A gear pinion in our robot runs on a 15 mm shaft in two angular-contact bearings, 15 x 42 x 13 mm, set back to back and matched for preload. Their facing sides are 33.5 mm apart. Something must keep the inner rings at that distance while a nut clamps them.

Take 10 kN for the nut and up to 5.8 kN of tooth thrust on top. A fixed tube of 35 mm bore and equal length holds the outer rings apart. Any difference in length between the two changes the preload. The piece turns with the shaft, in oil. There are three such shafts in a robot, so 9,000 a year.

Length is what counts here. The piece is a plain tube, turned from free-cutting steel, with both ends ground to 33.5 mm. That size alone does not match it to the outer tube: the two are ground together in one set-up, to within 0.002 mm of each other, and kept as a pair. The nut's 10 kN, on a section of 199 mm², then shortens this tube by 0.008 mm. That adds a few hundred newtons to the preload as supplied, which is little beside the tooth thrust.

The bore is 15.2 mm: it slides over the shaft without steering the rings, which the shaft itself centres. The outside is 22 mm, which leaves 6.5 mm to the fixed tube all round.

Inside the 0.3 mm chamfers each end face has about 164 mm², but the bearing rings' own 1 mm corners let them touch it only from 17 mm outward, on 133 mm² at most. The full 15.8 kN then presses with about 119 MPa, or with 181 MPa if a ring's low shoulder ends at 20 mm. This steel carries either without hardening. The chamfers also keep burrs away from the ring faces. At 9,000 a year, a shape that comes straight off the bar keeps the work to one turning and one grinding step.

The part in CadQuery (millimetres):

```python
"""Pinion spacer."""

import cadquery as cq

SHIM = 0.5  # nominal; each shim is chosen at assembly, to set a mesh or take up end play
PINION_BEARING = (15, 42, 13)
PINION_SEAT = 60
PINION_BEARING_Z = (SHIM, PINION_SEAT - PINION_BEARING[2])

start, end = SHIM + PINION_BEARING[2], PINION_BEARING_Z[1]
d, bore = 22, 15.2
edge = 0.3

result = (
    cq.Workplane("XY", origin=(0, 0, start))
    .circle(d / 2)
    .circle(bore / 2)
    .extrude(end - start)
    .faces("<Z or >Z")
    .edges()
    .chamfer(edge)
)
```
